- Thumb button and valve stem of a dental syringe: pressed, it opens water or air; let go, it shuts.
- Datum: the head's front face; depths run inward.
- Head bore: 7.5 mm. A second button's axis is 9.55 mm away.
- Fixed sleeve in that bore: front end at 1.9, bore 3.175, side ports 1 mm at 7.75, valve seat on its rear end at 11.
- Stem seal: O-ring 2.2 x 0.6, inside the sleeve.
- Seat seal: O-ring 2 x 1.5, behind the seat and carried by the stem.
- E-ring DIN 6799 size 1.5 behind it; a return spring, 3 mm inside, pushes on this. Spring floor at 16.7.
- Stroke 1.2 mm, ending on the sleeve's front; the flow should start gently.
- Up to 15 N of thumb force, 5.5 bar; wetted and wiped.
- 10,000 a year, two per syringe.

Cap, neck and stem are one piece of stainless 303, turned from bar and polished, so nothing can work loose under the thumb.

The cap is 8.3 mm across and leaves 1.25 mm to its neighbour. The 7.44 mm neck runs in the head's bore and takes the thumb's sideways push there. It ends at depth 0.7, so it meets the sleeve after 1.2 mm.

The stem is 3.12 mm. Its groove, 2.2 mm at the root, squeezes the 0.6 mm ring by 19 percent. Behind that a 1.8 mm waist lets the fluid run to the ports. Just before the seat the stem tapers only from 3.12 to 3.0 mm over 0.8 mm, so the first two thirds of the stroke open a narrow gap.

The thick ring sits on a 2.3 mm tail, between a cone that lifts it off the seat and the E-ring. The E-ring's groove starts at 12.3 and leaves 1.3 mm for the 1.5 mm cord.

The part in FreeCAD (millimetres):

```python
"""Button."""

import FreeCAD as App
import Part
from FreeCAD import Vector

BREAK = 0.2
GROOVE = 1.3  # width of the O-ring groove round the sleeve's rear end; here it only places the seat
STROKE = 1.2
PIN_D = 2
PIN_DEPTH = 3.7
PIN_BACK = PIN_DEPTH + PIN_D / 2
SPOOL_FLANGE = 0.5
LAND = 0.6
BACK_GROOVE = 9.1
PIN_PLAY = 0.15  # pushed fully in, the sleeve has this much play on each side of the pin that holds it in the head
PIN_GROOVE = PIN_BACK - PIN_D - 2 * PIN_PLAY
SPOOL_FRONT = PIN_GROOVE - SPOOL_FLANGE
SEAT = BACK_GROOVE + GROOVE + LAND
CAP_D, CAP_HEIGHT, CAP_THICK, CAP_EDGE = 8.3, 4.3, 1.6, 0.5
NECK_D, NECK_EDGE = 7.44, 0.1  # runs in the head and takes side loads off the stem
STEM_D, STEM_ROOT_D, STEM_GROOVE, STEM_GROOVE_WIDTH, WAIST_D, WAIST_FROM = 3.12, 2.2, 3.4, 0.8, 1.8, 5.5
TAIL_D, STEM_END, SEAT_RING_ROOM = 2.3, 14.1, 1.3  # the seat ring is stretched on the tail and wedged against the stem's cone
CLIP_BORE = 1.5
CLIP_GROOVE = 0.5  # for a common 0.5 mm blade; the standard's 0.44 needs a finer one
CLIP_AT = SEAT + SEAT_RING_ROOM
THROTTLE_D, THROTTLE_LENGTH = 3, 0.8  # this slender cone throttles the first two thirds of the stroke
WAIST = [(STEM_D, SEAT), (THROTTLE_D, SEAT - THROTTLE_LENGTH), (WAIST_D, SEAT - THROTTLE_LENGTH - (THROTTLE_D - WAIST_D) / 2),
         (WAIST_D, WAIST_FROM + (STEM_D - WAIST_D) / 2), (STEM_D, WAIST_FROM)]
BUTTON_OUTLINE = [(0, STEM_END), (TAIL_D - 1, STEM_END), (TAIL_D, STEM_END - 0.5), (TAIL_D, SEAT + (STEM_D - TAIL_D) / 2), (STEM_D, SEAT),
                  (STEM_D, SPOOL_FRONT - STROKE), (NECK_D - 2 * NECK_EDGE, SPOOL_FRONT - STROKE), (NECK_D, SPOOL_FRONT - STROKE - NECK_EDGE),
                  (NECK_D, CAP_THICK - CAP_HEIGHT), (CAP_D, CAP_THICK - CAP_HEIGHT), (CAP_D, -CAP_HEIGHT), (0, -CAP_HEIGHT)]


def turned(outline):
    """The outline, given as diameters and heights, revolved about z."""
    points = [Vector(d / 2, 0, z) for d, z in outline]
    face = Part.Face(Part.makePolygon(points + points[:1]))
    return face.revolve(Vector(0, 0, 0), Vector(0, 0, 1), 360)


def groove(root_d, rim_d, start, width):
    return turned([(root_d, start), (rim_d, start), (rim_d, start + width), (root_d, start + width)])


def rim(shape, d, z):
    """The circular edge of diameter d at height z."""
    corner = Vector(d / 2, 0, z)
    return [e for e in shape.Edges if all(v.Point.isEqual(corner, 1e-5) for v in e.Vertexes)]


button = turned(BUTTON_OUTLINE)
button = button.makeFillet(CAP_EDGE, rim(button, CAP_D, -CAP_HEIGHT))
button = button.makeFillet(BREAK, rim(button, CAP_D, CAP_THICK - CAP_HEIGHT))
button = button.cut(turned(WAIST))
button = button.cut(groove(STEM_ROOT_D, STEM_D, STEM_GROOVE, STEM_GROOVE_WIDTH))
button = button.cut(groove(CLIP_BORE, TAIL_D, CLIP_AT, CLIP_GROOVE))

result = button
Part.show(result)
```
